A tap's lever is held by a grub screw at the bottom of a hole in its hub. That hole needs a neat closure.

- Hole: 6 mm wide and 4.3 mm long, from the hub's outer surface to a free inner edge. Behind it the space opens out.
- The screw's end lies 6.8 mm in from the outer surface.
- The outer surface is curved, about 27 mm in radius.
- It goes in by hand without tools or glue, stays in through daily use, and can be prised out to reach the screw.
- No load. Splashes, soap, up to 80 °C.
- It sits under the handle, in sight from below, and should match a bright metal lever.
- 30,000 a year, at the lowest cost.

Holding without glue and coming out again calls for a snap fit, and ABS can be moulded with one and chromed on its head.

Two legs, 0.7 mm thick at the root and 0.5 mm at the end, 2.4 mm wide and 6 mm long, go through the hole and stop 0.8 mm short of the screw. Each has a barb that stands out 0.25 mm just behind the hole's inner edge at 4.3 mm. The barb's holding face slopes at 45°, so a pull of a few newtons bends the legs in and frees the plug, which weighs 0.1 g and carries no load.

Pushing it in strains the legs by about 1.5 × 0.7 × 0.25 / 4.55² = 1.3 percent. ABS bears about 2 percent in a snap fit that is closed once, and less in one that is opened again, so this is acceptable for a part opened a few times in its life. Legs 1.3 mm thick with barbs of 0.35 mm would reach 1.5 × 1.3 × 0.35 / 4.65² = 3 percent, and might crack or stay bent and lose their hold.

The head is 9.6 mm across, so it covers the hole's edge all round, and 1.8 mm high with a rounded top. The mould parts under the head, with a slide for each barb.

The part in FreeCAD (millimetres):

```python
"""Screw plug."""

import math

import FreeCAD as App
import Part
from FreeCAD import Vector

PLUG_D = 9.6
PLUG_H = 1.8
PLUG_HOLE = 6
PLUG_L = 6
PLUG_GRIP = 4.3
PLUG_LEG = (0.6, 2.4)  # thin enough for ABS to bend past the barbs
PLUG_BARB = 0.25


def outline(corners):
    """A face in the XZ plane through corners (u, v) or (u, v, radius), the first one sharp."""
    points = [Vector(c[0], 0, c[1]) for c in corners]
    edges = []
    last = points[0]
    for i in range(1, len(corners)):
        point = points[i]
        if len(corners[i]) == 3:
            radius = corners[i][2]
            back = (points[i - 1] - point).normalize()
            ahead = (points[(i + 1) % len(points)] - point).normalize()
            half = back.getAngle(ahead) / 2
            length = radius / math.tan(half)
            start = point + back * length
            middle = point + (back + ahead).normalize() * (radius / math.sin(half) - radius)
            end = point + ahead * length
            edges.append(Part.LineSegment(last, start).toShape())
            edges.append(Part.Arc(start, middle, end).toShape())
            last = end
        else:
            edges.append(Part.LineSegment(last, point).toShape())
            last = point
    edges.append(Part.LineSegment(last, points[0]).toShape())
    return Part.Face(Part.Wire(edges))


def turn(corners):
    """Revolves corners (r, z) about the z axis."""
    return outline(corners).revolve(Vector(0, 0, 0), Vector(0, 0, 1), 360)


def across(corners):
    """Extrudes a side view (x, z) through the whole width."""
    return outline(corners).translated(Vector(0, -PLUG_D, 0)).extrude(Vector(0, 2 * PLUG_D, 0))


PLUG_GAP = PLUG_HOLE / 2 - PLUG_LEG[0]
PLUG_SLOT = [(-PLUG_GAP, -PLUG_L), (0.1 - PLUG_GAP, 0, 0.4), (PLUG_GAP - 0.1, 0, 0.4), (PLUG_GAP, -PLUG_L)]

r = PLUG_HOLE / 2  # two legs, whose barbs snap behind the hub's wall and can be prised out
legs = (
    turn([(0, 0), (r, 0), (r, -PLUG_GRIP), (r + PLUG_BARB, -PLUG_GRIP - PLUG_BARB), (r - 0.1, -PLUG_L), (0, -PLUG_L)])
    .rotated(Vector(0, 0, 0), Vector(0, 0, 1), 90)  # keeps the seam off the legs
    .common(Part.makeBox(PLUG_D, PLUG_LEG[1], 2 * PLUG_L, Vector(-PLUG_D / 2, -PLUG_LEG[1] / 2, -PLUG_L)))
    .cut(across(PLUG_SLOT))
)
head = turn([(0, 0), (PLUG_D / 2, 0), (PLUG_D / 2 - 0.05, 0.8, 0.6), (PLUG_D / 4, PLUG_H, 3), (1.2, PLUG_H), (1, PLUG_H - 0.6, 0.4), (0, PLUG_H - 0.6)])

result = legs.fuse(head).removeSplitter()
Part.show(result)
```
